- Job: catch what is spilt in one compartment of a room-service robot. Staff lift it out and wash it.
- It must hold half a litre when the robot stands level.
- Compartment, measured from the divider's middle plane and the mouth: the divider's rim reaches 5.7 mm out. The floor rises 4 mm from mouth to back. Its flat part ends at 163 mm, where a corner radius begins: 21 mm at the mouth, 17 mm at the back. The back wall is at 385 mm, with a 15 mm radius at its foot.
- The space above is for goods 220 mm high under a 249 mm ceiling.
- Up to 5 kg of goods stands on it.
- Hot and cold drinks, food, detergent.
- Four to a robot, 8,000 a year.

Goods need the height, so the tray gets its volume from area. The floor is 148 × 360 mm, nearly all the flat floor there is, and the rim is only 13 mm high. Set level, that holds 0.64 litre to the brim. On the rising floor the front rim stands about 4 mm lower than the back one, which leaves 0.53 litre. A 12 mm rim would leave 0.47 litre there and miss the half litre by 0.03 litre.

The sides flare 30 degrees from upright. They clear the compartment's rounded corner, open to about 163 × 375 mm at the rim, and still leave the divider 1.3 mm. The same flare releases the tray from its mould, lets washed trays nest and leaves no upright corner to scrub. The floor's edge is rounded 4 mm outside and 2.5 mm inside for the same reason.

Moulded ABS takes detergent and knocks. A wall of 1.5 mm is enough, because the compartment's floor supports the load from below. The tray has no fixings: it lies loose, and staff lift it slightly and draw it out.

The model, in FreeCAD:

```python
"""Drip tray. Catches what is spilt in a compartment, and lifts out for washing.

Origin in the middle of the underside, which lies 88.5 mm from the divider's middle plane and 189 mm from the mouth; y runs from mouth to back.
"""

import math
import FreeCAD as App
import Part
from FreeCAD import Vector

TRAY = (148, 360, 13)
TRAY_T = 1.5
TRAY_FLARE = 30


def rounded_rectangle(length, width, radius, z):
    """A wire centred on the z axis, at height z."""
    x, y = length / 2 - radius, width / 2 - radius
    corners = [(x, y, 0), (-x, y, 90), (-x, -y, 180), (x, -y, 270)]
    arcs = [
        Part.makeCircle(radius, Vector(cx, cy, z), Vector(0, 0, 1), start, start + 90)
        for cx, cy, start in corners
    ]
    edges = []
    for arc, following in zip(arcs, arcs[1:] + arcs[:1]):
        edges.append(arc)
        edges.append(Part.makeLine(arc.Vertexes[-1].Point, following.Vertexes[0].Point))
    return Part.Wire(edges)


def tray_form(inset):
    """A drip tray's outside or, one wall in, its inside."""
    narrower = inset * math.tan(math.radians(45 - TRAY_FLARE / 2))
    length, width, radius = TRAY[0] - 2 * narrower, TRAY[1] - 2 * narrower, 8 - narrower
    flare = (TRAY[2] - inset) * math.tan(math.radians(TRAY_FLARE))
    bottom = rounded_rectangle(length, width, radius, inset)
    top = rounded_rectangle(length + 2 * flare, width + 2 * flare, radius + flare, TRAY[2])
    form = Part.makeLoft([bottom, top], True, True)
    bottom_edges = [e for e in form.Edges if abs(e.CenterOfMass.z - inset) < 0.001]
    return form.makeFillet(4 - inset, bottom_edges)


tray = tray_form(0).cut(tray_form(TRAY_T))

result = tray
Part.show(result)
```
